A pair of links forms one half of the toggle that holds a circuit breaker's contacts closed. They run one on each side of the neighbouring 8 mm links.

- Datum: the first pin's axis, with the second pin 36 mm away at 0°. Both pins are 7.94 in diameter and turn in the link.
- The pins leave 3.2 mm for each link between the neighbour's side and the pin's head or clip.
- With the contacts closed the toggle carries about 2,200 N in compression, shared by the pair.
- The toggle's folding must end against a post of 4 mm diameter. At that moment the post stands 13.5 mm from the first pin, at 107.5°.
- Both links should be the same piece.
- Greased, indoors. 4,000 a year.

Everything lies in one plane, so the link is a flat profile: laser-cut from 3 mm C45, with both 8 mm holes reamed afterwards for the pins, then zinc plated. A blanking die would hardly pay for 4,000.

The body is 14 wide with round ends, which leaves 3 mm round each hole. Each link takes 1,100 N. On the pin that is 1100/(8 x 3) = 46 MPa, and in the body 26 MPa. Over 36 mm a 3 mm plate is nowhere near buckling.

The fold stop is a heel on the same blank, so it needs no extra part. It ends in a 3 mm radius centred 13.5 mm from the first pin at 84°, and a straight flank joins that to a 6 mm radius round the pin. The post meets this flank before it can reach the round end. The flank faces 161.2° and lies 6 mm from the pin's axis, so with the post's 2 mm radius the two touch when the post's centre is 8 mm out in that direction. On the 13.5 mm circle that is acos(8/13.5) = 53.7° away from it: the post is then at 107.5°. The piece is flat and alike on both faces, so it serves on either side.

The part in CadQuery (millimetres):

```python
"""Second link. Its heel meets the first link's post, and so ends the toggle's fold."""

from math import acos, atan2, cos, degrees, dist, radians, sin
import cadquery as cq


def polar(centre, radius, angle):
    return (centre[0] + radius * cos(radians(angle)), centre[1] + radius * sin(radians(angle)))


def bearing(a, b):
    return degrees(atan2(b[1] - a[1], b[0] - a[0]))


ZERO = (0, 0)
SECOND_LINK = 36
LINK_HEEL = polar(ZERO, 13.5, 84)


def lever(*eyes):
    """The outline that runs round each eye (centre, radius) and on to the next."""
    (a, ra), (b, rb) = eyes
    way, off = bearing(a, b), degrees(acos((ra - rb) / dist(a, b)))
    return (
        cq.Workplane("YZ")
        .moveTo(*polar(a, ra, way + off))
        .threePointArc(polar(a, ra, way + 180), polar(a, ra, way - off))
        .lineTo(*polar(b, rb, way - off))
        .threePointArc(polar(b, rb, way), polar(b, rb, way + off))
        .close()
    )


result = (
    cq.Workplane("YZ")
    .moveTo(SECOND_LINK / 2, 0)
    .slot2D(SECOND_LINK + 14, 14)
    .extrude(3)
    .union(lever((ZERO, 6), (LINK_HEEL, 3)).extrude(3))
    .pushPoints([ZERO, (SECOND_LINK, 0)])
    .circle(8 / 2)
    .cutBlind(3)
)
```
